Twelve tube joints on each drone use the same way of gripping: a thin slit neck is squeezed onto a tube. Design the piece that squeezes it. At 100 drones that is 1,200 a year.

- The neck is 37.95 mm across and 12 mm long, with lengthwise slits 2.5 mm wide. It ends against a larger shoulder.
- The tube inside is 35 mm across; the neck's bore is up to 35.3 mm, so the neck must close by 0.3 mm on diameter.
- The joint carries up to 134 N m of bending in its long socket. The squeeze must take out the play, so that the joint does not fret.
- One hex key must tighten it from the side, with the tube in place.
- Vibration, rain, and repeated removal at the depot.

Closing the neck by 0.3 mm on diameter shortens its circumference by 0.94 mm. A slit of 2.5 mm in the ring therefore never shuts before the neck grips.

The ring is as wide as the neck, 12 mm, so the fingers are pressed along their full length. Its bore is 38 mm, a slide fit on the neck, chamfered at both ends because it may go on either way round. The wall is only 2 mm: it has to bend round the neck as it closes, and a thick wall would spend the screw's force on itself.

One M4 screw crosses the slit 25 mm from the axis. It passes freely through the first ear and threads into the second, so there is no nut to lose. The ears are stiff blocks, with 2.6 mm fillets where they meet the thin wall. With 1,200 a year I want a flat part: it is milled from 6061 plate in two set-ups, slit, then drilled and tapped in a jig.

CAD program (build123d, mm):

```python
"""Clamp ring."""

from build123d import *

Y = Vector(0, 1, 0)
Z = Vector(0, 0, 1)
CUT = Mode.SUBTRACT
PITCH = {3: 0.5, 4: 0.7, 5: 0.8, 6: 1.0}  # ISO metric coarse
CLEAR = {3: 3.4, 4: 4.5, 5: 5.5, 6: 6.6}
LEAD_IN = 0.5


def plain(at, along, d, depth, **more):
    return {"at": tuple(Vector(at)), "along": tuple(along), "d": d, "depth": depth, **more}


def tapped(at, along, size, depth, pitch=None):
    lead = pitch or PITCH[size]
    return plain(at, along, round(size - lead, 2), depth + 3 * lead, tap=size, tap_depth=depth, **({"pitch": pitch} if pitch else {}))


SLEEVE_D = 42
NECK_L = 12
NECK_SLIT = 2.5
RING_BORE, RING_REACH, RING_EAR, RING_SCREW = 38, 30, 7, 25


def rod(start, along, d, length, mode=Mode.ADD):
    with Locations(Plane(origin=start, z_dir=along)):
        Cylinder(d / 2, length, align=(Align.CENTER, Align.CENTER, Align.MIN), mode=mode)


def slab(x0, x1, y0, y1, z0, z1, radius=0, mode=Mode.ADD):
    """A block between these faces, its upright edges rounded."""
    with BuildSketch(Plane.XY.offset(min(z0, z1))) as plan:
        with Locations(((x0 + x1) / 2, (y0 + y1) / 2)):
            RectangleRounded(abs(x1 - x0), abs(y1 - y0), radius) if radius else Rectangle(abs(x1 - x0), abs(y1 - y0))
    extrude(plan.sketch, abs(z1 - z0), dir=Z, mode=mode)


def drill(holes):
    for hole in holes:
        rod(hole["at"], hole["along"], hole["d"], hole["depth"], CUT)
        if "tap" in hole:
            rod(hole["at"], hole["along"], hole["tap"], hole["tap_depth"], CUT)
        if "countersink" in hole:
            with Locations(Plane(origin=hole["at"], z_dir=hole["along"])):
                Cone(hole["countersink"] / 2, hole["d"] / 2, (hole["countersink"] - hole["d"]) / 2, align=(Align.CENTER, Align.CENTER, Align.MIN), mode=CUT)


def lead_in(at, along, d, size=LEAD_IN):
    """The chamfer at the mouth of a bore."""
    with Locations(Plane(origin=at, z_dir=along)):
        Cone(d / 2 + size, d / 2, size, align=(Align.CENTER, Align.CENTER, Align.MIN), mode=CUT)


def pinch_holes(at, along, ear, slit):
    """An M4 screw across a slit: clear in the first ear, tapped in the second."""
    beyond = Vector(at) + along * (ear + slit / 2)
    return [plain(at, along, CLEAR[4], ear - slit / 2 + 1), tapped(beyond, along, 4, ear - slit / 2 + 2)]


RING_HOLES = pinch_holes((RING_SCREW, RING_EAR + 1, NECK_L / 2), -Y, RING_EAR + 1, NECK_SLIT)


def ring_plan():
    with BuildSketch() as plan:
        Circle(SLEEVE_D / 2)
        Rectangle(RING_REACH, 2 * RING_EAR + 2, align=(Align.MIN, Align.CENTER))
        fillet([v for v in plan.vertices() if 0 < v.X < SLEEVE_D / 2], 2.6)
    return plan.sketch


with BuildPart() as ring:
    extrude(ring_plan(), NECK_L)
    rod((0, 0, 0), Z, RING_BORE, NECK_L, CUT)
    lead_in((0, 0, NECK_L), -Z, RING_BORE)
    lead_in((0, 0, 0), Z, RING_BORE)
    slab(0, RING_REACH, -NECK_SLIT / 2, NECK_SLIT / 2, 0, NECK_L, mode=CUT)
    drill(RING_HOLES)

result = ring.part
```
